- The soft stop that hair scissors close against, thousands of times a day, quietly.
- Datum: the end face of a metal holder, 3.5 mm across.
- The holder has a socket 2 mm across and 1.6 mm deep for fixing.
- With the tips correctly crossed, a metal flat on the other ring stands 1.56 mm from the datum on the axis, tilted by 6.6 degrees.
- Load: up to 18 N, along the axis.
- Drips of machine oil, hair products, disinfectant.
- Quantity: 5,000 a year.

Oil rules out natural rubber, so the pad is nitrile. The opposing flat is tilted, and a flat-topped pad would meet it on one edge. A dome meets it squarely at any small angle: 3.2 mm across and 1.55 mm high, it is almost a half ball of 1.6 mm radius. It just reaches the flat as the tips cross.

A plain stem, 1.95 mm across and 1.4 mm long, is glued into the socket, with 0.025 mm all round and 0.2 mm at the bottom for the glue. The closing load presses the shoulder onto the holder's face, so the glue only has to keep the pad from falling out.

The pad is compression moulded. The mould parts at the shoulder, the widest place, so dome and stem both come out without undercuts and any flash lies at the rim, away from the contact point.

CAD program (CadQuery, mm):

```python
"""Bumper pad."""

import cadquery as cq

STEM_D, STEM_L = 1.95, 1.4  # glued into the socket
BUMPER_D, BUMPER_H = 3.2, 1.55  # it meets the finger ring as the tips cross

# the dome is a spherical cap, level at its crown
dome_r = ((BUMPER_D / 2) ** 2 + BUMPER_H**2) / (2 * BUMPER_H)
mid_x = BUMPER_D / 4
mid_z = BUMPER_H - dome_r + (dome_r**2 - mid_x**2) ** 0.5

pad = (
    cq.Workplane("XZ")
    .moveTo(0, BUMPER_H)
    .lineTo(0, -STEM_L)
    .lineTo(STEM_D / 2, -STEM_L)
    .lineTo(STEM_D / 2, 0)
    .lineTo(BUMPER_D / 2, 0)
    .threePointArc((mid_x, mid_z), (0, BUMPER_H))
    .close()
    .revolve(360, (0, 0, 0), (0, 1, 0))
)

result = pad
```
